Please design the block that holds 20 spring contacts in a robot tool plate: 3 A each at 24 V, up to 60 °C, with dust and splashes. Heights count from the coupling face, positions from the block's axis.

- Seat: 28 H7 in metal, 17 deep, on a shoulder round a 24 hole with the wiring.
- Contact sockets: barbed, 2 mm, 17 long in the block, with posts below for a plug. Rows of 4, 5, 4, 5, 4 from −y, pitch 3.55, rows 3.05 apart, staggered; the last two places at +x stay empty.
- Contact tips stand 6.5 high and need shielding. The opposite half has a 22 island in a well 30 across and 9 deep.
- Seal: O-ring 25 × 1.5.
- An M4 screw with a 2.45 dog point comes from −y at height −10. It must guide the block down, set its angle and lock it.

Quantity: 400 a year.

PPSU insulates, stands the heat and machines cleanly from rod. At 400 a year, turning, drilling and reaming avoid a mould.

The body is 27.9 mm across and fills the 17 mm seat. Above it a collar rises 8 mm, 1.5 mm higher than the contact tips. Its 23 mm bore clears the island by 0.5 mm all round, and its outside clears the well by about 1 mm. The rim is rounded to R1.

Twenty reamed 2 mm holes run through, with at least 1.5 mm between neighbours. The two empty places are blind, 5 mm deep, so the wiring space stays shut.

The O-ring groove has a 25.6 mm floor. In the 28 mm seat that leaves 1.2 mm for a 1.5 mm cord, a 20% squeeze.

A keyway 2.5 mm wide and 1 mm deep runs up from the bottom and guides the block over the dog. At height −10 it ends in a hole 1.8 mm deep, where the dog locks the block. The keyway is cut with the part clocked from two socket holes, so angle and contacts agree.

The model, in CadQuery:

```python
"""Insulator. z = 0 is the floor inside the collar, level with the coupling face."""

from math import radians, tan
import cadquery as cq

HEIGHT = 58.5
LEAD_IN = 0.4
INSULATOR_D = 28
COLLAR_BORE = 23
COLLAR_H = 8
COLLAR_R = 1
CONTACT_ROWS, CONTACT_PITCH, CONTACT_ROW_PITCH, SIGNALS = (4, 5, 4, 5, 4), 3.55, 3.05, 20
INSULATOR_L, INSULATOR_PLAY, SOCKET_HOLE_D = 17, 0.1, 2
SPARE_HOLE_DEPTH = 5  # the empty places are blind, so that the wire well stays shut
SEAL_GROOVE_D = 25.6
SEAL_GROOVE_W = 2
SEAL_Z = -4
KEY_Z, KEY_W, KEYWAY_DEPTH, KEY_HOLE_DEPTH = 48.5, 2.5, 1, 1.8
DRILL_POINT = 118


def staggered(rows, pitch, row_pitch):
    """A centred field of places, row by row from the lowest."""
    return [((k - (count - 1) / 2) * pitch, (row - (len(rows) - 1) / 2) * row_pitch)
            for row, count in enumerate(rows) for k in range(count)]


def point_length(d):
    """Length of a drill's point."""
    return d / 2 / tan(radians(DRILL_POINT / 2))


CONTACT_PLACES = staggered(CONTACT_ROWS, CONTACT_PITCH, CONTACT_ROW_PITCH)
INSULATOR_R = (INSULATOR_D - INSULATOR_PLAY) / 2
INSULATOR_SIDE = (0, -INSULATOR_R, KEY_Z - HEIGHT)


def drilled(d, depth):
    """A blind hole with its drill point, from z = 0 down."""
    return (
        cq.Workplane("XZ")
        .polyline([(0, 0), (0, -depth - point_length(d)), (d / 2, -depth), (d / 2, 0)])
        .close()
        .revolve(360, (0, 0, 0), (0, 1, 0))
    )


spare_hole = drilled(SOCKET_HOLE_D, SPARE_HOLE_DEPTH)
collar_bore = cq.Workplane("XY").circle(COLLAR_BORE / 2).extrude(COLLAR_H)
seal_groove = (
    cq.Workplane("XY", origin=(0, 0, SEAL_Z - SEAL_GROOVE_W / 2))
    .circle(INSULATOR_D / 2)
    .circle(SEAL_GROOVE_D / 2)
    .extrude(SEAL_GROOVE_W)
)
keyway = (
    cq.Workplane("XZ", origin=INSULATOR_SIDE)
    .center(0, -INSULATOR_L / 2)
    .slot2D(INSULATOR_L + KEY_W, KEY_W, 90)
    .extrude(KEYWAY_DEPTH, both=True)
)
key_hole = cq.Workplane("XZ", origin=INSULATOR_SIDE).circle(KEY_W / 2).extrude(-KEY_HOLE_DEPTH)

insulator = (
    cq.Workplane("XY", origin=(0, 0, -INSULATOR_L))
    .circle(INSULATOR_R)
    .extrude(INSULATOR_L + COLLAR_H)
    .cut(collar_bore)
    .faces(">Z").edges().fillet(COLLAR_R)
    .faces("<Z").edges().chamfer(LEAD_IN)
    .cut(seal_groove)
    .copyWorkplane(cq.Workplane("XY"))
    .pushPoints(CONTACT_PLACES[:SIGNALS])
    .hole(SOCKET_HOLE_D)
)
for x, y in CONTACT_PLACES[SIGNALS:]:
    insulator = insulator.cut(spare_hole.translate((x, y, 0)))
insulator = insulator.cut(keyway).cut(key_hole)

result = insulator
```
